A gearmotor stands with its hollow output shaft upright: bore 30 mm, reaching from the mounting face 128 mm up, with a shrink disc round the top 22 mm. Below that face a chain sprocket must hang from it. The sprocket has a 30 mm bore with an 8 mm keyway and a hub 30 mm long; its lower face is 56.6 mm and its teeth are 53 mm below the mounting face. The drive gives 85 N m, and the chain pulls sideways with 2.5 kN. The sprocket goes on from below and must not drop off. One per car, 12 a year.

One diameter suits both the hollow shaft and the sprocket, so the part is a plain 30 mm bar of C45, ground to h6, without a shoulder. It is 184 mm long: from the sprocket's lower face to 0.6 mm short of the hollow shaft's top, so the shrink disc grips it over all but the last 2 mm of its height.

Bending is worst where the bar leaves the gearmotor: 2.5 kN × 53 mm / 2,650 mm³ = 50 MPa. The keyway ends well below that section, which stays round.

The keyway, 28 mm long, starts 2 mm from the lower end, so the key is shut in. It carries 85 N m / 15 mm = 5.7 kN. An M12 thread, 28 mm deep in the lower end, takes a bolt and a large washer that hold the sprocket up. The upper end needs no key or thread, as the disc clamps it by friction.

That grip needs a closer bar than common bright bar. An h9 bar may be 0.052 mm under size, so the disc would spend much of its squeeze on closing the gap, and the shaft could slip or drop out with the sprocket. The bar is therefore ground to 30 h6, at most 0.013 mm under size. It is never over 30 mm, just like an h9 bar, so the sprocket still slides on from below.

The part in FreeCAD (millimetres):

```python
"""Pinion shaft."""

import FreeCAD as App
import Part
from FreeCAD import Vector

PINION_SHAFT_D = 30
END_THREAD_L = 28  # of the M12 in a shaft's end
RIGHT = Vector(1, 0, 0)
UP = Vector(0, 0, 1)
DOWN = Vector(0, 0, -1)
KEYS = {17: (5, 5, 3, 2.3), 20: (6, 6, 3.5, 2.8), 25: (8, 7, 4, 3.3), 30: (8, 7, 4, 3.3), 35: (10, 8, 5, 3.3)}  # DIN 6885: width, height, in shaft, in hub


def keyway(d, z0, z1):
    """The sketch of a shaft's keyway on its floor, facing +x, for a shaft along z."""
    width, _, depth, _ = KEYS[d]
    x = d / 2 - depth
    r = width / 2
    a = Vector(x, -r, z0 + r)
    b = Vector(x, r, z0 + r)
    c = Vector(x, r, z1 - r)
    e = Vector(x, -r, z1 - r)
    return Part.Face(Part.Wire([
        Part.Arc(a, Vector(x, 0, z0), b).toShape(),
        Part.LineSegment(b, c).toShape(),
        Part.Arc(c, Vector(x, 0, z1), e).toShape(),
        Part.LineSegment(e, a).toShape(),
    ]))


def shaft(d, z0, z1, keyways, tapped_ends=()):
    """Bright bar, ground to tolerance h6 for the shrink disc, along z with keyways toward +x."""
    bar = Part.makeCylinder(d / 2, z1 - z0, Vector(0, 0, z0), UP)
    bar.rotate(Vector(0, 0, 0), UP, 90)  # keeps the seam clear of the keyways
    bar = bar.makeChamfer(1, [e for e in bar.Edges if isinstance(e.Curve, Part.Circle)])
    for a, b in keyways:
        bar = bar.cut(keyway(d, a, b).extrude(RIGHT * (d / 2)))
    for z in tapped_ends:
        bar = bar.cut(Part.makeCylinder(12 / 2, END_THREAD_L, Vector(0, 0, z), UP if z == z0 else DOWN))
    return bar


PINION_SHAFT_L, PINION_KEYWAY = 184, (2, 30)


def make_pinion_shaft():
    """It hangs in the lift gearmotor's shrink disc; about its lower end, which carries the sprocket."""
    return shaft(PINION_SHAFT_D, 0, PINION_SHAFT_L, [PINION_KEYWAY], tapped_ends=(0,))


result = make_pinion_shaft()
Part.show(result)
```
